Please design the closure for a battery bay in the knee pad of an artificial leg, 250 a year. The flat lithium cell is 8 mm deep, 42 mm wide and 30 mm high, and its centre is the datum. The bay is 43 mm wide, starts 4.6 mm ahead of the datum and is open to the back and below, with a recess behind the cell 55.4 mm wide, from 16.2 mm below the datum to 15.4 mm above. The recess's floor is level with the cell's back. Once the pad is snapped on, two fixed cheeks, 48.2 mm apart, stand 5.4 mm behind the datum; between them the knee swings past at 7.4 mm. A fixed sill then lies under the bay, 16 mm below the datum; in the middle it ends 2.1 mm behind the datum, and the leads pass behind it. Two thin leads leave the cell downward. The cell must not drop out while the pad is off for service, nor touch the moving knee.

There are 1.4 mm between the cell's back and the cheeks, so there is no room for screws or clips. I let the cheeks do the holding, and two strips of tape while the pad is off.

The lid is an L. Its upright plate is 1 mm thick, 55 mm wide and 31 mm high, and overlaps each cheek by 3.4 mm. It has 0.2 mm of air on both sides, so it doesn't press on the cell, and the swinging knee clears it by about 2 mm. The foot of the L, also 1 mm thick, closes the bay from below, stands on the sill and carries the cell. A notch of 6 × 4.2 mm in it lets the leads out.

It bears almost no load, and 250 a year don't pay for a mould, so I print it in PA12 nylon. This is tough enough at 1 mm and doesn't conduct. With the pad off, a lid that only rested in its recess would drop out, and the cell with it. So I fix it with two strips of double-sided tape, 0.2 mm thick, 5 mm wide and 30 mm long, one down each side of the upright plate, where it overlaps the recess's floor by 6 mm. They fill the air that is there anyway, keep the lid from rattling, hold the 0.2 N that cell and lid weigh, and peel off to change the cell. The lid then goes back on fresh strips.

The model, in CadQuery:

```python
"""Cell lid. The cell's centre, the brief's datum, lies at x = -32.4, y = 0, z = 1; x runs to the back and z up."""

import cadquery as cq

SILL_Z = -15
CELL, CELL_X, CELL_Z, LID_T, LID_HALF = (8, 42, 30), -32.4, 1, 1, 27.5  # lithium cell 803040 in the pad, behind a lid


def block(x0, x1, y0, y1, z0, z1):
    return cq.Workplane("XY", origin=(x0, y0, z0)).box(x1 - x0, y1 - y0, z1 - z0, centered=False)


depth, width, height = CELL
rear = CELL_X + depth / 2 + 0.2  # room for the tape that holds the lid
lid = (
    block(rear, rear + LID_T, -LID_HALF, LID_HALF, SILL_Z, CELL_Z + height / 2)
    .union(block(CELL_X - depth / 2 - 0.4, rear, -width / 2 - 0.3, width / 2 + 0.3, SILL_Z, SILL_Z + LID_T))
    .cut(block(CELL_X, rear, -3, 3, SILL_Z, CELL_Z))  # for the leads
)

result = lid
```
